- Cross wall in a drone's hull, carrying a camera lift and closing the camera's well. Datum: y left, z up; rear face x -187.
- Hull, x/half width/top/bottom: -195/84/136/40, -100/89/138/34; exponent 2.4, half height less 0.04 of y; lining 1.2 mm. Floor strip 16 × 0.5 mm.
- Above: hatch 1.1 mm thick; its sill, y 69 to 79 each side, reaches down to z 103.
- Rail: M2 at y -19, z 49.5, 79.5, 109.5, 124.5.
- Servo: case 30 × 10 at y 11.7, z 85.6; M2 at y -6 and 29.4.
- Post tenons 5 × 6: y -7, z 75 and 106.
- Tabs 12 wide, up to 1.5 thick: upright at y ±60.75, z 77 and 101; level at y ±18, z 64.4 (these 0.76 thick), and y 2.7, z 114.75.
- Fan bore 22.6: y -46, z 80.
- Well, in front of the plate: y -31 to 41.5, up to z 107.
- Leads with plugs up to 10 mm pass to both sides.
- Landing: 235 N down, 45 mm ahead.
- 500 yearly.

Everything here lies in one plane, and the rail, servo and post must keep their places to each other. One laser-cut plate does that with no jig. I take 2 mm phenolic laminate, which is stiff and stands damp.

The landing's 235 N reaches the plate through the post's two tenons. Counting only their edges, that is 235 / (2 × 5 × 2) = 12 MPa, before glue helps. The load's 45 mm lever adds 10.6 N m, so the plate stays closed between its openings behind the well, with no holes cut just to save weight.

The outline follows the hull's lining. The foot is cut flat over the floor strip. The top edge falls from z 133 in the middle to z 99 at the sides, 4 mm under the sill.

Slots are 0.2 mm larger than the thickest tabs, for glue. The 0.76 mm tabs leave 0.8 mm open above them, into the well, and glue must fill that too. Two ways of 22 × 11 mm, one on each side, pass the leads with 10 mm plugs on. Three more of 20 × 7 mm take only flat plugs, under 7 mm thick.

The model, in FreeCAD:

```python
"""Camera frame. Closed where it is the well's rear wall. Drawn with its rear face at x 0, which lies at x -187 in the hull."""

import math
import FreeCAD as App
import Part
from FreeCAD import Vector

LEFT, RIGHT = 1, -1
BOND = 0.1  # glue line
BODY = [(-700, 10, 120, 97), (-630, 15, 120, 91), (-550, 22, 120, 83), (-470, 31, 123, 73), (-390, 45, 127, 61), (-295, 66, 133, 49), (-195, 84, 136, 40), (-100, 89, 138, 34),
        (0, 81, 136, 32), (80, 66, 133, 33), (147, 51, 128, 39), (205, 37, 120, 52), (235, 28, 115, 62), (264, 17, 107, 73)]  # x, half width, top, bottom
NOSE_X = 256
FULLNESS, LEAN = 2.4, 0.04  # of the section; draft from the centre seam
WALL = 1
LINING = WALL + 0.18  # what is bonded inside the shell lies this far under its skin
STRIP_W, STRIP_T = 16, 0.5  # joining strips inside the seams: bonded into the right shell, they guide and lap the left one
FRAME_T = 2
TRAY_T = 1.5
SLOT_PLAY = 0.2
M2_HOLE = 2.2
CAMERA_FRAME_X = -187
WEB_Y = 60
WEB_TABS = (77, 101)
TAB = 12
SPREADER_Z = 64
SHELF_Z = 114
TRAY_TAB_Y = 18
LEAD_WAY = (-45, 110)
SUPPLY_WAY = (50, 78)
FRAME_TOP = [(12, 133), (24, 131.5), (30, 127), (52, 121), (64, 109), (74, 99), (95, 99), (95, 150)]  # of the camera frame: y, z
SERVO = (30, 10, 26)
SERVO_AXIS = 6
EAR_HOLE = 2.7
RAIL_Y = -19
RAIL_Z = 87
RAIL_PITCH = 15
BLOCK_Z = 116.5
CRANK_R = 31
CRANK_PAST = 5
POST_Y = (-10.2, -3.7)
POST_TENON = (5, 6)
POST_TENONS = (75, 106)
FAN_BORE = 22.6
FAN_AT = (-46, 80)


def through(rows, x):
    """A table's row at x, on curves that pass through its rows and never overshoot them."""
    k = min(max(sum(r[0] <= x for r in rows) - 1, 0), len(rows) - 2)
    rate = lambda i: [(b - a) / (rows[i + 1][0] - rows[i][0]) for a, b in zip(rows[i][1:], rows[i + 1][1:])]
    slope = lambda i: rate(0) if i == 0 else rate(i - 1) if i == len(rows) - 1 else [2 * p * q / (p + q) if p * q > 0 else 0 for p, q in zip(rate(i - 1), rate(i))]
    h = rows[k + 1][0] - rows[k][0]
    t = (x - rows[k][0]) / h
    return [(1 + 2 * t) * (1 - t) ** 2 * a + t * (1 - t) ** 2 * h * p + t * t * (3 - 2 * t) * b + t * t * (t - 1) * h * q for a, b, p, q in zip(rows[k][1:], rows[k + 1][1:], slope(k), slope(k + 1))]


def steps(a, b, count):
    return [a + (b - a) * k / count for k in range(count + 1)]


def curve(points):
    spline = Part.BSplineCurve()
    spline.interpolate(Points=points, Parameters=[float(k) for k in range(len(points))])
    return spline.toShape()


def oval(angle, fullness):
    c, s = math.cos(angle), math.sin(angle)
    r = (abs(c) ** fullness + abs(s) ** fullness) ** (-1 / fullness)
    return r * c, r * s


def skin_point(x, angle, inset=0.0):
    """The body's left side at x, from the top seam (angle 0) to the bottom one, inset under the skin."""
    def on(x, angle):
        width, top, bottom = through(BODY, x)
        high, wide = oval(angle, 2 + (FULLNESS - 2) * min(1, (NOSE_X + 10 - x) / 80))
        return Vector(x, width * wide, (top + bottom) / 2 + ((top - bottom) / 2 - LEAN * width * wide) * high)
    normal = (on(x, angle + 0.01) - on(x, angle - 0.01)).cross(on(x + 2, angle) - on(x - 2, angle))
    normal.normalize()
    p = on(x, angle) + Vector(0, normal.y, normal.z) * (inset / (1 - normal.x ** 2))
    return Vector(x, 0, p.z) if abs(math.sin(angle)) < 1e-6 else p


def body_line(x, inset, count=14):
    return [skin_point(x, a, inset) for a in steps(0, math.pi, count)]


def skin_near(x, test, inset=0.0, low=0.0, high=math.pi * 0.7):
    """The point of the body's left side at x, between two angles, where test turns true."""
    for _ in range(24):
        middle = (low + high) / 2
        low, high = (low, middle) if test(skin_point(x, middle, inset)) else (middle, high)
    return skin_point(x, low, inset)


def crown(x, y=0.0, inset=0.0):
    """The body's height at x and y."""
    return skin_near(x, lambda p: p.y > y, inset, 0, math.pi / 2).z


def sole(x, y=0.0, inset=0.0):
    """The body's underside at x and y."""
    return skin_near(x, lambda p: p.y < y, inset, math.pi / 2, math.pi).z


def arcs(points):
    return [Part.Arc(*points[k:k + 3]).toShape() for k in range(0, len(points) - 2, 2)]


def frame_face(x, thick, inset=LINING):
    """A frame's outline, which fits the body at the narrower of its two faces."""
    x += thick * (x > -100)
    side = curve(body_line(x, inset))
    line = [Vector(0, round(p.y, 3), p.z) for p in side.discretize(Number=21)]
    return Part.Face(Part.Wire(arcs(line) + arcs([Vector(0, -p.y, p.z) for p in line[::-1]])))


def between_strips(x, thick):
    """The band that a frame may fill, between the joining strips of the two seams."""
    top, bottom = (limit(level(face, STRIP_W / 2, LINING + STRIP_T + BOND) for face in (x, x + thick)) for limit, level in ((min, crown), (max, sole)))
    return Part.makeBox(thick, 999, top - bottom, Vector(0, -999 / 2, bottom))


def slot(y, z, wide, high):
    """A slot for a tab."""
    wide, high = wide + SLOT_PLAY, high + SLOT_PLAY
    return Part.makeBox(FRAME_T, wide, high, Vector(0, y - wide / 2, z - high / 2))


def tray_slots(z, thick, places=(-TRAY_TAB_Y, TRAY_TAB_Y)):
    return [slot(y, z + thick / 2, TAB, thick) for y in places]


def web_slots():
    return [slot(side * (WEB_Y + TRAY_T / 2), z, TRAY_T, TAB) for side in (LEFT, RIGHT) for z in WEB_TABS]


def ear_holes(servo):
    return SERVO_AXIS + EAR_HOLE, SERVO_AXIS - servo[0] - EAR_HOLE


def hole(y, z, diameter):
    return Part.makeCylinder(diameter / 2, FRAME_T, Vector(0, y, z), Vector(1, 0, 0))


def round_slot(y, z, length, width, angle=0):
    """A slot with round ends, along y unless turned."""
    e, r = (length - width) / 2, width / 2
    outline = Part.Wire([
        Part.LineSegment(Vector(0, -e, -r), Vector(0, e, -r)).toShape(),
        Part.Arc(Vector(0, e, -r), Vector(0, e + r, 0), Vector(0, e, r)).toShape(),
        Part.LineSegment(Vector(0, e, r), Vector(0, -e, r)).toShape(),
        Part.Arc(Vector(0, -e, r), Vector(0, -e - r, 0), Vector(0, -e, -r)).toShape(),
    ])
    shape = Part.Face(outline).extrude(Vector(FRAME_T, 0, 0))
    shape.Placement = App.Placement(Vector(0, y, z), App.Rotation(Vector(1, 0, 0), angle))
    return shape


RAIL_HOLES = [(k - 2.5) * RAIL_PITCH for k in range(6)]
RAIL_SCREWS = [RAIL_HOLES[k] for k in (0, 2, 4, 5)]
LIFT_SERVO_Y, LIFT_SERVO_Z = CRANK_R * math.sin(math.radians(CRANK_PAST)), BLOCK_Z - CRANK_R * math.cos(math.radians(CRANK_PAST))  # stowed, the roller is in line with the camera's weight

frame = frame_face(CAMERA_FRAME_X, FRAME_T).extrude(Vector(FRAME_T, 0, 0))
frame = frame.common(between_strips(CAMERA_FRAME_X, FRAME_T))

top = [Vector(0, side * y, z) for side in (LEFT, RIGHT) for y, z in FRAME_TOP[::side]]
frame = frame.cut(Part.Face(Part.makePolygon(top + top[:1])).extrude(Vector(FRAME_T, 0, 0)))  # under the rear hatch and its sill

openings = [hole(*FAN_AT, FAN_BORE)]
openings += [round_slot(y, z, 22, 11) for y, z in (LEAD_WAY, (-LEAD_WAY[0] - 12, LEAD_WAY[1] + 6))]
openings += [round_slot(y, z, 20, 7, 90) for y, z in (SUPPLY_WAY, (-73, 86), (73, 86))]
openings += [slot(LIFT_SERVO_Y - SERVO_AXIS + SERVO[0] / 2, LIFT_SERVO_Z, *SERVO[:2]), *(slot(sum(POST_Y) / 2, z, *POST_TENON) for z in POST_TENONS)]
openings += [hole(RAIL_Y, RAIL_Z + z, M2_HOLE) for z in RAIL_SCREWS]
openings += [hole(LIFT_SERVO_Y - y, LIFT_SERVO_Z, M2_HOLE) for y in ear_holes(SERVO)]
openings += [*web_slots(), *tray_slots(SPREADER_Z, TRAY_T), *tray_slots(SHELF_Z, TRAY_T, [LIFT_SERVO_Y])]
for opening in openings:
    frame = frame.cut(opening)

result = frame.removeSplitter()
Part.show(result)
```
